Please design the fixed axle for the driven pulley of a wafer slide. Distances are in mm from the inner face of the housing wall that carries it.

The wall is aluminium, 6 thick, with an M4 thread through it. The motor's flange covers the other side, so nothing may stand out there. The edge of the motor's hole passes 5.4 from the axle's centre.

The pulley turns on two 685 bearings, 5 bore and 5 wide, with a 4 spacer between their inner rings. This stack runs from 6 to 20. The inner rings are 6.9 across and must stand still. Pulley, belt and a second pulley are slid on together by hand, and must come off again for a new belt. A cover lies at 23.5.

The belt pulls sideways with up to 105 N at 14.75, and the gear teeth push with 61 N at 8. Cleanroom, 60 a year.

The axle hangs from one thin wall, so it is a stud with a collar that the thread pulls tight. It is turned from 303 stainless steel.

The collar is 10 mm across, which clears the motor's hole by 0.4 mm, with two flats 8 mm apart for a spanner. At worst the loads tip it with 105 x 14.75 + 61 x 8 = 2040 N mm. Over the 4 mm from centre to flat, 510 N of clamping holds that, or 71 MPa in the stud's 3.02 mm relief. The stud is 5.8 mm long and ends 0.2 mm inside the wall.

The collar steps down to 6.5 mm at its end, so it touches only the inner ring. The bearing seat is ground to 4.994 mm, a fit that slides on by hand. Bending there is at most (105 x 8.75 + 61 x 2) / 12.2 = 85 MPa.

A groove at 20 mm takes an E-clip, which comes off for a new belt. The tip ends 1.5 mm short of the cover.

The model, in build123d:

```python
"""Gear pin."""

from build123d import *

BOTH = (-1, 1)
CUT = Mode.SUBTRACT
PITCH = {2: 0.4, 2.5: 0.45, 3: 0.5, 4: 0.7, 5: 0.8, 6: 1, 10: 1}
CLIP_GROOVE = 0.75
BEARING_SEAT, RING_SHOULDER, CLIP_ROOT = 4.994, 6.5, 4  # the seat is ground to 5 g5: the inner rings stand still, and slide on by hand
RELIEF, STUD_SHORT = 1.3, 0.2  # a stud's thread relief, and how far it ends inside its wall
BODY_WALL = 6
PULLEY_L = 14
IDLER_PLATE_T = 6
IDLER_SUNK = 2
IDLER_COLLAR, PIN_COLLAR_D, PIN_FLATS = 2, 10, 8
GEAR_PIN = (BODY_WALL - STUD_SHORT, IDLER_PLATE_T - IDLER_SUNK + IDLER_COLLAR)


def block(xs, ys, zs, mode=Mode.ADD):
    with Locations((min(xs), min(ys), min(zs))):
        Box(abs(xs[1] - xs[0]), abs(ys[1] - ys[0]), abs(zs[1] - zs[0]), align=Align.MIN, mode=mode)


def span(size, middle=0):
    return middle - size / 2, middle + size / 2


def outline(corners, plane=Plane.XY):
    """A sketch through corners (u, v) or (u, v, radius)."""
    clockwise = sum(a[0] * b[1] - a[1] * b[0] for a, b in zip(corners, corners[1:] + corners[:1])) < 0
    with BuildSketch(plane) as sketch:
        Polygon(*[c[:2] for c in (corners[::-1] if clockwise else corners)], align=None)
        for u, v, radius in (c for c in corners if len(c) > 2):
            fillet(sketch.vertices().sort_by_distance((u, v, 0))[0], radius)
    return sketch.sketch


def turned(profile, mode=Mode.ADD):
    revolve(outline(profile, Plane.XZ), Axis.Z, mode=mode)


def pin_profile(collar_d, collar, journal, tip, stock):
    """Collar, a shoulder for the inner ring, a 5 mm bearing seat with its grinding stock, and the groove of a DIN 6799 clip 4."""
    clip, shoulder, seat, root = collar + journal, RING_SHOULDER / 2, BEARING_SEAT / 2 + stock, CLIP_ROOT / 2
    return [(collar_d / 2, 0), (collar_d / 2, collar - 0.5), (shoulder, collar - 0.5), (shoulder, collar), (seat, collar), (seat, clip),
            (root, clip), (root, clip + CLIP_GROOVE), (seat, clip + CLIP_GROOVE), (seat, clip + tip - 0.3), (seat - 0.3, clip + tip), (0, clip + tip)]


def stud_profile(m, length):
    """A threaded stud under z = 0, with its relief."""
    root = m / 2 - 0.7 * PITCH[m]
    return [(0, -length), (root, -length), (m / 2, m / 2 - root - length), (m / 2, -RELIEF), (root, -RELIEF), (root, 0)]


def spanner_flats(flats, zs):
    for s in BOTH:
        block(span(2 * flats), (s * flats / 2, s * flats), zs, CUT)


def stud_pin_profile(stud, collar, stock=0):
    return stud_profile(4, stud) + pin_profile(PIN_COLLAR_D, collar, PULLEY_L, 2, stock)


def stud_pin(stud, collar):
    with BuildPart() as pin:
        turned(stud_pin_profile(stud, collar))
        spanner_flats(PIN_FLATS, (0, collar))
    return pin.part


result = stud_pin(*GEAR_PIN)
```
